- Holds one idler sprocket of a robot's steering chain above the frame.
- Datum: the top of the frame's rails.
- It stands against the side of a cross beam of 25 mm slotted profile, 50 mm high from the datum, with slots at 12.5 and 37.5 mm. An angle bracket joins the two with M5 screws at those heights.
- The idler's axis is vertical, 12.5 mm from the beam's face. Its seat is 91 mm above the datum, and an M6 screw reaches 15.5 mm below the seat.
- The chain pulls sideways with up to 650 N, 9.8 mm above the seat.
- Two of the four must slide 6 mm either way along the beam to tighten the chain.
- One also carries a motor bracket on a side face, with M5 screws at 53 and 75 mm.
- Indoors; four a year.

The fixings differ from place to place: a bracket on all four, a motor bracket on one, and sliding on two. A 25-series slotted profile in 6063-T6 answers all of this with one piece, because slot nuts can sit at any height on any side. Nothing has to be drilled across it.

It is sawn to 91 mm, which puts the idler at its height. The profile's central bore is 5 mm, the tapping size for M6, so the top end only needs a thread, 20 mm deep. The screw uses 15.5 mm of it. The lower end stays plain, since the beam holds the piece from the side.

The chain's 650 N acts 50.8 mm above the beam's top and gives 33 N m there. The full 25 mm section takes this moment, and the bracket's screws, 25 mm apart in height, pass it to the beam.

CAD program (CadQuery, mm):

```python
"""Upright."""

import cadquery as cq

RAIL = 25
SLOT, SLOT_LIP, SLOT_ROOM, SLOT_CORE, SLOT_BORE = 6.5, 2.2, 14.4, 9, 5
LIP_R = 0.5  # the die rounds the slots' mouths
UPRIGHT_H = 91
TAP, TAP_DEPTH = 6, 20  # threads are drawn at their major diameter

# 25-series profile
lip, core = RAIL / 2 - SLOT_LIP, SLOT_CORE / 2
half = [
    (RAIL / 2 + 1, SLOT / 2),
    (lip, SLOT / 2),
    (lip, SLOT_ROOM / 2),
    (SLOT_ROOM / 2 + 1.6, SLOT_ROOM / 2),
    (core, core - 1.6),
]
groove = (
    cq.Workplane("XY")
    .polyline(half + [(x, -y) for x, y in half[::-1]])
    .close()
    .extrude(UPRIGHT_H)
)

bar = cq.Workplane("XY").rect(RAIL, RAIL).extrude(UPRIGHT_H).edges("|Z").fillet(1)
for angle in (0, 90, 180, 270):
    bar = bar.cut(groove.rotate((0, 0, 0), (0, 0, 1), angle))


def at_mouth(edge):
    x, y = abs(edge.Center().x), abs(edge.Center().y)
    return max(x, y) > RAIL / 2 - LIP_R and min(x, y) < SLOT


bar = bar.edges("|Z").filter(at_mouth).fillet(LIP_R)

result = (
    bar.cut(cq.Workplane("XY").circle(SLOT_BORE / 2).extrude(UPRIGHT_H))
    .cut(
        cq.Workplane("XY", origin=(0, 0, UPRIGHT_H))
        .circle(TAP / 2)
        .extrude(-TAP_DEPTH)
    )
)
```
